- The part closes the front of a box-shaped column foot. A tilting frame hangs from two short pins in the foot, on one axis.
- Heights and distances ahead count from the pins' axis, widths from the centre plane.
- Side cheeks: inner faces at 137 mm on each side, front edges 138 mm ahead. Top plate: underside at 395 mm. Two inner cheeks end 115 mm ahead, from 170 mm up, and join the part.
- Two 20 mm ears of the frame, at 110 to 130 mm on each side, swing through the front. They reach about 320 mm up where they cross it.
- At full tilt the frame's deck slopes close in front: 161 mm ahead at 320 mm up, 134 mm at 170 mm up and 126 mm at 125 mm up.
- Load: 8.4 kN sideways, from twisting of the foot.
- Outdoors; 60 a year.

The swinging frame sets nearly every edge here. The plate stands on the inner cheeks' ends, 115 mm ahead, and is 15 mm thick, so its front lies at 130 mm. A 20 mm plate would reach 135 mm and touch the deck at full tilt.

The lower edge stops at 170 mm, where the deck still passes 4 mm away. Below about 146 mm they would collide.

The ears need two notches. These leave a tongue 204 mm wide, 8 mm clear of each ear, and end at 356 mm, over 35 mm above the ears. Above them the plate runs the full 274 mm between the cheeks and is welded to them and to the top.

The tongue is the weakest section: 8,400 / (204 × 15) = 2.7 MPa in shear. Bending weighs more: with the whole load at the lower edge, 186 mm below the notches' ends, it reaches 8,400 × 186 / (15 × 204² / 6) = 15 MPa. S355 is ample, and one laser cut makes the whole outline. The notch roots have a 10 mm radius.

The model, in build123d:

```python
"""Foot front. The tilt ears swing through its two notches.

x runs across from the centre plane, y up from the pins' axis, and z back from the plate's front face, 130 mm ahead of that axis.
"""

import math
from build123d import *

Z = Vector(0, 0, 1)
FOOT_Z = 395
CHEEK_Y = 167
CHEEK_T = 30
FOOT_WALL_T = 15
FOOT_FRONT_Z = 170
FOOT_SLOT_Z = 356
RIB_Y = 110


def flat(v):
    return v.X, v.Y


def wrap(*discs):
    """The face inside a taut band round discs (x, y, r), anticlockwise. No r is a corner, a negative r a hollow."""
    discs = [(Vector(*d[:2]), d[2] if len(d) > 2 else 0) for d in discs]
    spans = []
    for (a, ra), (b, rb) in zip(discs, discs[1:] + discs[:1]):
        way = (b - a).normalized().rotate(Axis.Z, math.degrees(math.asin((ra - rb) / (b - a).length)))
        spans.append((a + way.cross(Z) * ra, b + way.cross(Z) * rb, way))
    edges = []
    for (start, end, way), (following, _, _) in zip(spans, spans[1:] + spans[:1]):
        edges.append(Edge.make_line(start, end))
        if (following - end).length > 1e-6:
            edges.append(Edge.make_tangent_arc(end, way, following))
    return Face(Wire(edges))


def outline(*corners):
    """A polygon; a corner (x, y, r) is rounded."""
    points = [Vector(*c[:2]) for c in corners]
    if sum(a.cross(b).Z for a, b in zip(points, points[1:] + points[:1])) < 0:
        return outline(*corners[::-1])
    discs = []
    for k, corner in enumerate(corners):
        before, after = (points[k] - points[k - 1]).normalized(), (points[(k + 1) % len(points)] - points[k]).normalized()
        r = math.copysign(corner[2], before.cross(after).Z) if len(corner) > 2 else 0
        discs.append((*flat(points[k] + Z.cross(before + after) * (r / (1 + before.dot(after)))), r))
    return wrap(*discs)


def other_side(corners):
    return [(-c[0], *c[1:]) for c in corners[::-1] if c[0]]


def symmetric(*half):
    return outline(*half, *other_side(half))


wide, narrow = CHEEK_Y - CHEEK_T, RIB_Y - 8
with BuildPart() as part:
    with BuildSketch():
        add(symmetric((narrow, FOOT_FRONT_Z, 20), (narrow, FOOT_SLOT_Z, 10), (wide, FOOT_SLOT_Z), (wide, FOOT_Z)))
    extrude(amount=FOOT_WALL_T)

result = part.part
```
